In a chemical cabinet, this upright wall keeps acid and fumes in the wet room, on its left, out of a dry electrical column. Places are (y from the front; z from the floor). Neighbours are polypropylene, 10 mm thick unless noted, with tenons 30 mm wide and 5 mm long.

- Left tenons: front (11; 270, 335, 955), sensor rail (350; 332.5), valve panel (605; 340, 680), back (832; 320, 900), sump floor (136, 426, 716; about 258, 253, 248). 15 mm thick: rib (84; 950), valve rail (350; 947.5), pump shelf (695; 287.5). Sill, 6 mm: y 8–16, z 373.
- Right tenons: front (11), partition (255), back (832), each at z 420 and 820.
- M40 glands: (120, 190, 290, 500; 950), (385; 318), (797; 770). M20 silencer: (225; 920).
- Steel frame: y 20–820, up to z 225. Roof: z 980. Cabinet depth: 840.
- Spills reach z 296.
- Controls on the right: 100 N.
- Yearly: 25.

This wall must stay tight although sheets join it from both sides. It is routed on both faces from 10 mm polypropylene, which resists the acids and welds to its neighbours.

The tenons enter blind mortises 5.5 mm deep, which leave 4.5 mm of wall. Two mortises back to back would break through, since 2 x 5.5 mm is more than 10 mm. At front and back, the column's tenons sit at other heights than the wet room's, so no two mortises meet.

The sheet runs the full 840 mm of depth. It stands 6 mm proud of the front panels and 3 mm proud of the back, which gives the weld beads a ledge. Below, it is cut out over the steel frame.

Cables and air tubes cross through glands, in six holes of 40.5 mm. The lowest hole's edge is at z 297.75, just above the highest spill. The silencer screws into a tapped hole.

The model, in CadQuery:

```python
"""Divider. Runs through front and back. It lies flat here: x runs from the cabinet's front, y up from the floor, and z from the wet room's face to the column's."""

from math import cos, radians, tan
import cadquery as cq

DEPTH = 840
TOP_Z = 990
SKIRT_Z = 85
WALL, THIN, THICK = 10, 6, 15  # PP sheet
LEDGE = 3  # the sides stand proud for the weld bead
FRONT_Y = 6
APRON_Z = 186
CEILING = TOP_Z - WALL
FRONT_IN = FRONT_Y + WALL
BACK_Y = DEPTH - LEDGE
BACK_IN = BACK_Y - WALL
MORTISE = 45
MORTISE_DEEP = 5.5
MORTISE_PLAY = 0.2
FRONT_TENONS, BACK_TENONS, PANEL_TENONS, COLUMN_TENONS, SUMP_TENONS = (270, 335), (320, 900), (340, 680), (420, 820), (120, 410, 700)  # heights, or along the floor
HEADER_TENON = 955
SUMP_Z = 255
SUMP_FALL = 1
PANEL_Y = 600
PANEL_BACK = PANEL_Y + WALL
RAIL_Y = 350
RIB_Y = 84
RIB_H = 60
HANGER_OUT = 30
SENSOR_RAIL_Y = 345
SENSOR_RAIL_Z = (280, 385)
PARTITION_Y = 250  # between pneumatics and electronics
TUBE = 40
RING_Z = 185
FRAME_TOP = RING_Z + TUBE
SILL_Z = 376
SILL_TENON, SILL_ROOT = 8, 1.5  # width of the tenons at the sill's rear corners, and their root radius
VALVE_BASE = 28
SOURCE_Z = 912
RAIL_Z = SOURCE_Z + VALVE_BASE
PUMP_SHELF_Z = 295
PUMP_SHELF_D = 170
AIR_PLATE_Y = PARTITION_Y - WALL
TRANSIT_HOLE = 40.5
ROOF_RUN, BACK_RUN = CEILING - HANGER_OUT, BACK_IN - HANGER_OUT  # z of the cables under the roof, y of those along the back
ROOF_TRANSITS_Y, TRAY_TRANSIT, PUMP_TRANSIT = (120, 190, 290, 500), (385, 318), (BACK_RUN, 770)  # y, z
DIVIDER_TRANSITS = [*[(y, ROOF_RUN) for y in ROOF_TRANSITS_Y], TRAY_TRANSIT]
SPENT_AXIS = 15
SILENCER_Z = 920
SILENCER_AT = (AIR_PLATE_Y - SPENT_AXIS, SILENCER_Z)
AIR_GLAND = 20
CUTTER_R = 4


def span(x0, x1, y0, y1):
    """A rectangle of sheet by its edges."""
    return cq.Workplane("XY").box(x1 - x0, y1 - y0, WALL, centered=False).translate((x0, y0, 0))


def holes(d, points):
    """Cutters for round holes through the sheet."""
    return cq.Workplane("XY").pushPoints(points).circle(d / 2).extrude(WALL)


def sump_top(y):
    return SUMP_Z + WALL / cos(radians(SUMP_FALL)) - (y - FRONT_IN) * tan(radians(SUMP_FALL))


def mortises(part, face, places):
    """Blind, in the part's face at that height; each is (x, y, angle, thickness of its sheet)."""
    for x, y, angle, t in places:
        mouth = (
            cq.Workplane("XY")
            .box(MORTISE, t + MORTISE_PLAY, 2 * MORTISE_DEEP)
            .edges("|Z").fillet(CUTTER_R)
            .rotate((0, 0, 0), (0, 0, 1), angle)
            .translate((x, y, face))
        )
        part = part.cut(mouth)
    return part


ROOM_MORTISES = [
    *[(y + WALL / 2, z, 90, WALL) for y, heights in ((FRONT_Y, (*FRONT_TENONS, HEADER_TENON)), (SENSOR_RAIL_Y, [sum(SENSOR_RAIL_Z) / 2]), (PANEL_Y, PANEL_TENONS), (BACK_IN, BACK_TENONS)) for z in heights],
    *[(FRONT_IN + y, sump_top(FRONT_IN + y) - WALL / 2, -SUMP_FALL, WALL) for y in SUMP_TENONS],
    (RIB_Y, CEILING - RIB_H / 2, 90, THICK), (RAIL_Y, RAIL_Z + THICK / 2, 0, THICK), (PANEL_BACK + PUMP_SHELF_D / 2, PUMP_SHELF_Z - THICK / 2, 0, THICK)]
COLUMN_MORTISES = [(y + WALL / 2, z, 90, WALL) for y in (FRONT_Y, PARTITION_Y, BACK_IN) for z in COLUMN_TENONS]


def sill_mortise(part, face):
    """Blind, in the part's face at that height."""
    straight = SILL_TENON + SILL_ROOT
    width = THIN + MORTISE_PLAY
    mouth = (
        cq.Workplane("XY", origin=(FRONT_IN - straight / 2, SILL_Z - THIN / 2, face))
        .slot2D(straight + width, width)
        .extrude(MORTISE_DEEP, both=True)
    )
    return part.cut(mouth)


divider = (
    span(0, DEPTH, APRON_Z, CEILING)
    .union(span(BACK_IN, DEPTH, SKIRT_Z, APRON_Z))
    .cut(span(FRONT_IN, BACK_IN, 0, FRAME_TOP).edges("|Z").fillet(CUTTER_R))
    .cut(holes(TRANSIT_HOLE, [*DIVIDER_TRANSITS, PUMP_TRANSIT]))
    .cut(holes(AIR_GLAND, [SILENCER_AT]))  # tapped
)
divider = mortises(divider, 0, ROOM_MORTISES)
divider = sill_mortise(divider, 0)
divider = mortises(divider, WALL, COLUMN_MORTISES)

result = divider
```
